This plate closes the top of a spraying drone's centre frame. Electronics sit on it; wet hoses run below. Datum: the drone's vertical axis and the plate's top face; x across, y to the rear.

- Six arms at 60° steps, the first on +x, each lift 430 N at 1,000 mm radius. Their clamps, 114 mm wide, bear on the underside. M5 screws stand 51 mm each side of every arm at radius 131 mm, and at 237 mm (arms on x) or 364 mm (others).
- Enclosure walls have inside faces at x ±229 and y ±339, open where clamps pass. M4 screws enter at x ±75 on the ends and y ±145 on the sides, 11 mm up.
- Two cable entries fit 120 x 44 mm round-ended slots at y ±72.
- A foam strip, 12 mm wide and 4 mm high as fitted, is stuck round the top face, along the walls, and presses on them between the flanges.
- Board posts (4.2 mm shank): x 0 and ±94, y 161 and 269.
- Battery screws, M4: x ±76, y -209 and -301.
- 60 a year.

The plate has to tie twelve clamps together, hold the walls and keep the wet bay apart from the electronics. One sheet does all three, so I laser-cut it from 2 mm 5052-H32, which bends well, and powder coat it.

The outline follows the load: a 114 mm wide tab reaches out over each arm's clamps and ends 1 mm beyond them. Twenty-four 5.5 mm holes take the clamp screws.

Six flanges are bent up, one at each end and two on each side, and stand 18 mm above the sheet. Their outer faces lie on the walls' inside faces. The inside bend radius equals the sheet's thickness. Holes of 5.4 mm take self-clinching M4 nuts, because a wall screw can't be held from behind once the frame is closed. The battery screws get the same nuts, and the board's posts press into 4.2 mm holes.

The two cable slots are the only large openings in the sheet, and their entries seal them. Between the flanges the sheet stops 4 mm short of the walls or, at the tabs, runs out beneath their edges; the foam strip closes both gaps.

CAD program (build123d, mm):

```python
"""Upper plate. The bulkhead between the electronics above it and the open, drained bay of the hoses.

z = 0 is the sheet's underside; the brief's datum, its top face, is at z = 2.
"""

import math
from collections import namedtuple
from build123d import *

X, Y, Z = Vector(1, 0, 0), Vector(0, 1, 0), Vector(0, 0, 1)
SIDES = (1, -1)
CORNERS = ((1, 1), (-1, 1), (-1, -1), (1, -1))
CLEAR = {3: 3.4, 4: 4.5, 5: 5.5, 6: 6.6, 8: 9}  # ISO 273 medium
ARMS = range(6)
ROOT_W = 114
ROOT_T = 10
ROOT_BOLT = 51
ROOT_INNER = 136  # outer face of the inner clamps
ROOT_SIDE, ROOT_CORNER = 242, 369
PLATE_T, FLANGE_H, FLANGE_SCREW = 2, 18, 11
HULL_X = 230
HULL_Y = 340
HULL_T = 1
END_FLANGE, SIDE_FLANGE = (-100, 100), (85, 205)
END_SCREW_X = 75
SIDE_SCREW_Y = 145
DECK_SLOT = (120, 44)
DECK_SLOT_Y = 72
BOARD_Y = 215
BOARD_HOLES = ((-94, 0, 94), (-54, 54))
BATTERY_AT = (76, -255)
BAND_SCREW = 46


def sin(a):
    return math.sin(math.radians(a))


def cos(a):
    return math.cos(math.radians(a))


def tan(a):
    return math.tan(math.radians(a))


def polar(r, a, z=0):
    return Vector(r * cos(a), r * sin(a), z)


Bore = namedtuple("Bore", "kind d at along depth through pitch", defaults=(False, 0))


def drilled(d, at, along, depth, through=True):
    return Bore("drill", d, Vector(at), Vector(along), depth, through)


def pilot(hole):
    """Diameter and full depth of the drill that goes first."""
    if hole.kind == "tap":
        return hole.d - hole.pitch, hole.depth + 2 * hole.pitch
    return (round(hole.d - 0.25, 1) if hole.d < 13 else round(hole.d) - 0.25, hole.depth + 1) if hole.kind == "ream" else (hole.d, hole.depth)


def cut_holes(holes):
    for hole in holes:
        rod(hole.d, hole.at - hole.along * 3, hole.at + hole.along * hole.depth, Mode.SUBTRACT)
        if not hole.through and hole.kind != "flat":
            d, depth = pilot(hole)
            turned([(0, 0), (d / 2, 0), (d / 2, depth), (0, depth + d / 2 / tan(59))], Plane(hole.at, z_dir=hole.along), Mode.SUBTRACT)


def outline(points):
    """A face through corners (x, y) or (x, y, radius)."""
    corners, edges = [], []
    for k, p in enumerate(points):
        here, r = Vector(*p[:2]), p[2] if len(p) > 2 else 0
        back, on = ((Vector(*points[j % len(points)][:2]) - here).normalized() for j in (k - 1, k + 1))
        half = math.acos(max(-1, min(1, back.dot(on)))) / 2
        reach = r / math.tan(half)
        corners.append((here + back * reach, here + (back + on).normalized() * (r / math.sin(half) - r) if r else None, here + on * reach))
    for (start, middle, end), following in zip(corners, corners[1:] + corners[:1]):
        if middle is not None:
            edges.append(Edge.make_three_point_arc(start, middle, end))
        if (following[0] - end).length > 1e-6:
            edges.append(Edge.make_line(end, following[0]))
    face = Face(Wire(edges))
    return face if face.normal_at().Z > 0 else -face


def both_sides(half):
    """The corners of an outline that is symmetric about its y axis."""
    return [*half, *((-p[0], *p[1:]) for p in reversed(half) if p[0])]


def bent(line, t, r):
    """The section of a sheet that lies on the left of a line, with inside radius r."""
    points, near, far = [Vector(*p) for p in line], [], []
    for k, p in enumerate(points):
        ways = [(b - a).normalized() for a, b in zip(points[max(k - 1, 0):k + 1], points[max(k, 1):k + 2])]
        left = Z.cross(ways[0] + ways[-1]).normalized()
        q = p + left * (t / left.dot(Z.cross(ways[0])))
        turn = ways[0].cross(ways[-1]).Z
        radii = (0, 0) if abs(turn) < 1e-9 else (r + t, r) if turn > 0 else (r, r + t)
        near.append((p.X, p.Y, radii[0]))
        far.append((q.X, q.Y, radii[1]))
    return outline(near + far[::-1])


def prism(face, start, end, plane=Plane.XY, mode=Mode.ADD):
    extrude(plane.offset(start) * face, amount=end - start, dir=plane.z_dir, mode=mode)


def rod(d, a, b, mode=Mode.ADD):
    a, b = Vector(a), Vector(b)
    add(Solid.make_cylinder(d / 2, (b - a).length, Plane(a, z_dir=b - a)), mode=mode)


def turned(profile, plane=Plane.XY, mode=Mode.ADD):
    """Revolves corners (radius, height) about the plane's normal."""
    section = Plane(plane.origin, x_dir=plane.x_dir, z_dir=-plane.y_dir) * outline(profile)
    revolve(section, Axis(plane.origin, plane.z_dir), mode=mode)


def root_faces(k):
    return ROOT_INNER, ROOT_CORNER if k % 3 else ROOT_SIDE


ROOT_BOLTS = [polar(r - ROOT_T / 2, 60 * k) + polar(s * ROOT_BOLT, 60 * k + 90) for k in ARMS for r in root_faces(k) for s in SIDES]
EDGE_X, EDGE_Y = HULL_X - HULL_T - 2 * PLATE_T, HULL_Y - HULL_T - 2 * PLATE_T  # where the flanges' bends begin
WALL_SCREWS = [(Vector(sx * END_SCREW_X, sy * HULL_Y, 0), Y * sy) for sx, sy in CORNERS] + [(Vector(sx * HULL_X, sy * SIDE_SCREW_Y, 0), X * sx) for sx, sy in CORNERS]
CLINCH_HOLE, POST_HOLE = 5.4, 4.2  # self-clinching nut M4 and standoff M3
FLANGE_HOLES = [drilled(CLINCH_HOLE, at - out * HULL_T + Z * (PLATE_T + FLANGE_SCREW), -out, PLATE_T) for at, out in WALL_SCREWS]


def centre_plate(side_reach, side_r):
    """A tab over each arm's clamps, and six upturned flanges for the walls."""
    half = ROOT_W / 2
    near, far = (polar(ROOT_CORNER + 1, 60) + polar(s * half, 150) for s in (-1, 1))
    quarter = [(side_reach, half, side_r), (EDGE_X, half, 2), (EDGE_X, near.Y - (near.X - EDGE_X) * tan(60), 2), (near.X, near.Y, 2), (far.X, far.Y, 2), (far.X - (far.Y - EDGE_Y) / tan(60), EDGE_Y, 2)]
    with BuildPart() as part:
        prism(outline(both_sides([(x, -y, r) for x, y, r in reversed(quarter)] + quarter)), 0, PLATE_T)
        for turn in (0, 180):
            for edge, plane, spans in ((EDGE_Y, Plane.YZ, [END_FLANGE]), (EDGE_X, Plane.XZ, [SIDE_FLANGE, (-SIDE_FLANGE[1], -SIDE_FLANGE[0])])):
                for span in spans:
                    flange = bent([(edge - 5, 0), (edge + 2 * PLATE_T, 0), (edge + 2 * PLATE_T, PLATE_T + FLANGE_H)], PLATE_T, PLATE_T)
                    prism(flange, *span, Plane(Rot(0, 0, turn) * plane.location))
        cut_holes([drilled(CLEAR[5], at + Z * PLATE_T, -Z, PLATE_T) for at in ROOT_BOLTS] + FLANGE_HOLES)
    return part.part


BOARD_POSTS = [Vector(x, BOARD_Y + y, 0) for x in BOARD_HOLES[0] for y in BOARD_HOLES[1]]
BATTERIES = [Vector(s * BATTERY_AT[0], BATTERY_AT[1], 0) for s in SIDES]
BAND_SCREWS = [at + Y * s * BAND_SCREW for at in BATTERIES for s in SIDES]
DECK_HOLES = [drilled(d, at + Z * PLATE_T, -Z, PLATE_T) for d, spots in ((POST_HOLE, BOARD_POSTS), (CLINCH_HOLE, BAND_SCREWS)) for at in spots]

with BuildPart() as part:
    add(centre_plate(ROOT_SIDE + 1, 2))
    with BuildSketch():
        with GridLocations(0, 2 * DECK_SLOT_Y, 1, 2):
            SlotOverall(*DECK_SLOT)
    extrude(amount=PLATE_T, mode=Mode.SUBTRACT)
    cut_holes(DECK_HOLES)

result = part.part
```
